This is the upright swivel axle of a small robot's front caster, ten a year, running dry in floor dust. Measured from the floor, it turns in a plain nylon bore of 5.05 mm diameter from 34 to 50 mm and must not drop out when the robot is lifted; below, it carries the caster cup, whose top face lies at 33 mm and whose socket is 5.2 mm wide and 8 mm deep, with two springy barbs that reach in to a radius of 2.1 mm between 2.1 and 2.5 mm below that face, so that the cup pulls off by hand for cleaning. The caster bears 9 N, and a door sill pushes the roller back with 13 N at 5 mm above the floor.

A slim axle that turns in dusty nylon should be smooth and free of rust, so it is turned from stainless steel 303.

A 5 mm shank leaves 0.05 mm of play in the bore. The 1 mm gap between chassis and cup is filled by a collar 9 mm across, which carries the 9 N up into the chassis. Above the bore a 4 mm groove takes a standard DIN 6799 clip, with 0.5 mm of end play so that the stem swivels freely.

Below the collar, 7.5 mm of shank enters the socket, 0.5 mm short of its floor. A groove 2 mm wide and 4 mm in diameter starts 1 mm under the collar and takes the cup's barbs.

This groove is the weakest section. The sill's push acts about 26 mm below it: 13 N x 26 mm = 338 N mm, which on 4 mm diameter gives 54 MPa, far below the steel's yield. Both ends are chamfered 0.3 mm to enter the bore and socket.

The model, in FreeCAD:

```python
"""Caster stem, upright; z = 0 is the collar's top face, 34 mm above the floor."""

import FreeCAD as App
import Part
from FreeCAD import Vector

PLAY = 0.2  # room at each printed face
LEAD_IN = 0.3
CLIP_GROOVE = 4
GROOVE_WIDE = 0.8
PIN_END = 2.5
WELL_Z = 34
STEM_TOP = 50
STEM_D, STEM_GRIP, STEM_COLLAR = 5, 7.5, (9, 1)
SNAP_GROOVE = (1, 2)


def turned(profile):
    """A lathe piece from its outline as (diameter, z)."""
    points = [Vector(d / 2, 0, z) for d, z in profile]
    face = Part.Face(Part.makePolygon(points + points[:1]))
    return face.revolve(Vector(0, 0, 0), Vector(0, 0, 1), 360)


def pin_foot(d, z):
    return [(d - 2 * LEAD_IN, z), (d, z + LEAD_IN)]


def pin_tip(d, z):
    return [(d, z - LEAD_IN), (d - 2 * LEAD_IN, z)]


def clip_groove(d, z, wide=GROOVE_WIDE):
    return [(d, z), (CLIP_GROOVE, z), (CLIP_GROOVE, z + wide), (d, z + wide)]


STEM_SPAN = STEM_TOP - WELL_Z + 2 * PLAY
STEM = [
    *pin_foot(STEM_D, -STEM_COLLAR[1] - STEM_GRIP),
    *clip_groove(STEM_D, -STEM_COLLAR[1] - sum(SNAP_GROOVE), SNAP_GROOVE[1]),
    (STEM_D, -STEM_COLLAR[1]),
    (STEM_COLLAR[0], -STEM_COLLAR[1]),
    (STEM_COLLAR[0], 0),
    (STEM_D, 0),
    *clip_groove(STEM_D, STEM_SPAN),
    *pin_tip(STEM_D, STEM_SPAN + PIN_END),
]


def solid_pin(profile):
    return turned([(0, profile[0][1]), *profile, (0, profile[-1][1])])


def make_caster_stem():
    return solid_pin(STEM)


result = make_caster_stem()
Part.show(result)
```
